To tension a mower's rubber track, its end wheel is pushed outward along a slot, and this part passes the push of an M8 threaded rod to the wheel's axle bolt. Take the bolt's axis on the outer face of the 4 mm thick track beam as datum: the M10 × 40 bolt stands square to that face, clamps the part against it and must keep at least 15 mm of thread in the axle, which ends 0.3 mm short of the beam's inner face, while the rod lies parallel to the face, 10 mm off it, and comes from a fixed lug 85 mm away. The push is up to 1,200 N, the place is muddy, and 4,800 are needed a year.

A short piece of 25 × 20 mm S235 bar does this with one saw cut and two drilling directions. Laid with its 20 mm side off the beam, it puts the rod's hole on its own centreline, 10 mm up, and leaves the bolt 40 − 4 − 0.3 − 20 = 15.7 mm in the axle.

The bolt's hole is 11 mm, with 7 mm of steel on each side. The push doesn't load those sides: it presses the wall between rod and bolt against the 10 mm bolt. The tapping hole takes 6.8 mm out of that wall's 20 mm, so 1,200 N bears on it with 1,200 / (10 × 13.2) = 9 N/mm², and strength doesn't decide the size.

The length of 34 mm comes from the thread. The end face is 22 mm from the bolt's axis, which gives 14 mm of M8 thread before the cross hole. The 6.8 mm tapping hole runs on into that cross hole, so chips fall out and the tap can't strike a blind bottom. The block is tumbled to take off the burrs and blackened.

The model, in OpenSCAD:

```openscad
// Tension block.

$fn = 96;

eps = 0.01;

M10_CLEAR = 11;
BLOCK = [34, 25, 20];
BLOCK_EYE = 12;
BLOCK_THREAD = 14;

// Bore along x, from the end face inwards
module end_bore(d, depth) {
    translate([BLOCK[0] - BLOCK_EYE - depth, 0, BLOCK[2] / 2])
        rotate([0, 90, 0])
            cylinder(d = d, h = depth + eps);
}

difference() {
    translate([-BLOCK_EYE, -BLOCK[1] / 2, 0])
        cube(BLOCK);
    translate([0, 0, -eps])
        cylinder(d = M10_CLEAR, h = BLOCK[2] + 2 * eps);
    end_bore(8, BLOCK_THREAD);
    end_bore(6.8, BLOCK[0] - BLOCK_EYE);
}
```
